A greased lead screw, 16 mm outside and 12.4 mm at the root, with a trapezoidal thread of 6 mm pitch, shifts a carriage along a beam through this nut. The carriage's two plates are 5 mm thick and stand 20 mm apart, centred on the screw. Each has an upright slot 26.6 mm wide, in which the nut must slide and tilt by 15° or more without turning with the screw. It pushes the plates with 4.2 kN, and with 8 kN when someone cranks hard against a stop. The beam's top edge lies 18 mm below the screw's axis. 10,000 a year.

The nut has to push on both slots alike and let the carriage lean, so it is a cross-shaft: round trunnions with the thread bored through crosswise. The trunnions are 26 mm, 0.6 mm less than the slots, and 42 mm long overall, so they reach 6 mm beyond each plate.

A 30 mm body between them, 19 mm long, centres the nut with 1 mm of play in all. It clears the beam by 3 mm and gives up to five turns of thread. Each turn bears on about 68 mm², so 8 kN makes 24 MPa. The bore is 13 mm and the thread's root 16.5 mm, which leaves clearance at root and crest for grease and plating.

I turn it from 11SMnPb30, a free-cutting steel, then hold it crosswise to drill and thread it. Zinc plating follows.

CAD program (CadQuery, mm):

```python
"""Travelling nut. Trunnions along Y, thread along Z. Its shoulders centre it between the plates."""

from math import radians, tan
import cadquery as cq

CHAMFER = 0.5
PITCH = 6
FLANK = 15
GAP = 20
TRUNNION_D, NUT_L = 26, 42
NUT_BORE, NUT_ROOT_D, NUT_ROOT_W = 13, 16.5, 2.7
NUT_D = 30  # 3 clear of the beam; it lands there only from 20 degrees of tilt at full load, before the screw can take a set
INNER_L = GAP - 1  # the nut's body, between the plates


def thread_turn(floor_d, floor_w, mouth_d):
    """One turn of a trapezoidal groove about Z, from z = 0."""
    mouth_w = floor_w + abs(mouth_d - floor_d) * tan(radians(FLANK))
    helix = cq.Wire.makeHelix(PITCH, PITCH, floor_d / 2)
    return (
        cq.Workplane("XZ")
        .polyline([(floor_d / 2, -floor_w / 2), (mouth_d / 2, -mouth_w / 2), (mouth_d / 2, mouth_w / 2), (floor_d / 2, floor_w / 2)])
        .close()
        .sweep(helix, isFrenet=True)
    )


groove = thread_turn(NUT_ROOT_D, NUT_ROOT_W, NUT_BORE - 1)
thread = (
    cq.Workplane("XY")
    .pushPoints([(0, 0, (k + 0.5) * PITCH) for k in range(-4, 3)])
    .eachpoint(groove.val())
)
nut = (
    cq.Workplane("XZ")
    .cylinder(NUT_L, TRUNNION_D / 2)
    .edges("%CIRCLE")
    .chamfer(2 * CHAMFER)
    .union(cq.Workplane("XZ").cylinder(INNER_L, NUT_D / 2))
    .cut(cq.Workplane("XY").cylinder(2 * NUT_D, NUT_BORE / 2))
    .cut(thread)
)

result = nut
```
